Each rear support wheel of a 130 kg tugger AGV bolts up against one of these. The wheel's mounting plate measures 68 × 98 mm, the long way along the vehicle, with holes for M8 on 48 × 78 mm. Its top face lies 128 mm above the floor, and its centre 167 mm from the vehicle's centre line. There the battery bay's outer wall stands 125.5 mm from the centre line and the side plate's inner face 205.2 mm. The side plate is 4.76 mm thick and has two slots for 20 mm tabs, centred 20 mm ahead of the wheel plate's centre and 20 mm behind it. The wheel pushes up with as much as 490 N when the hardest pull meets a tight bend, and rental use adds knocks from floor joints. With two in each vehicle, 400 are needed a year.

The wheel's screws decide the thickness. An M8 × 12 screw through the wheel's 3 mm plate has 9 mm left to bite, and 9.53 mm S235 uses all of it. The threads are tapped straight into the shelf, so no nut has to be reached from above.

The shelf fills the 79.7 mm between bay wall and side plate and is welded to both, so the wheel's load never hangs on one edge. At 116 mm long, it reaches 9 mm past the wheel's plate at each end. Two 20 mm tabs, 40 mm apart, enter the side plate and fix height and position before welding. It is a plain laser-cut rectangle, tumbled, and serves either side turned round.

The model, in FreeCAD:

```python
"""Wheel shelf. The origin is the middle of the wheel plate's top face, 128 mm above the floor; +X points to the side plate, Y along the vehicle."""

import FreeCAD as App
import Part
from FreeCAD import Vector

T_WALL = 3.04
T_FRAME = 4.76
T_PAD = 9.53
TAB = 20
HALF = 210
INNER = HALF - T_FRAME
REAR_X = 167
REAR_HOLES = (48, 78)
PAD_TABS = (-20, 20)
BAY_HALF = 122.5
Z = Vector(0, 0, 1)
BOTH = (-1, 1)


def grid(w, h):
    return [(i * w / 2, j * h / 2) for i in BOTH for j in BOTH]


def block(x0, x1, y0, y1, z0, z1):
    corner = Vector(min(x0, x1), min(y0, y1), min(z0, z1))
    return Part.makeBox(abs(x1 - x0), abs(y1 - y0), abs(z1 - z0), corner)


def rods(starts, way, d, length):
    return [Part.makeCylinder(d / 2, length, Vector(*p), way) for p in starts]


def wall_tabs(roots, t, z=0):
    """Tabs through a side plate: toward +X from a root on that side, else toward -X."""
    return [
        block(x, x + (T_FRAME if x > 0 else -T_FRAME), y - TAB / 2, y + TAB / 2, z, z + t)
        for x, y in roots
    ]


t = T_PAD
holes = [(grid(*REAR_HOLES), 8)]
tabs = [(INNER - REAR_X, y) for y in PAD_TABS]

part = block(BAY_HALF + T_WALL - REAR_X, INNER - REAR_X, -58, 58, 0, t)
part = part.fuse(wall_tabs(tabs, t)).removeSplitter()
for centres, d in holes:
    part = part.cut(rods(centres, Z, d, t))

result = part
Part.show(result)
```
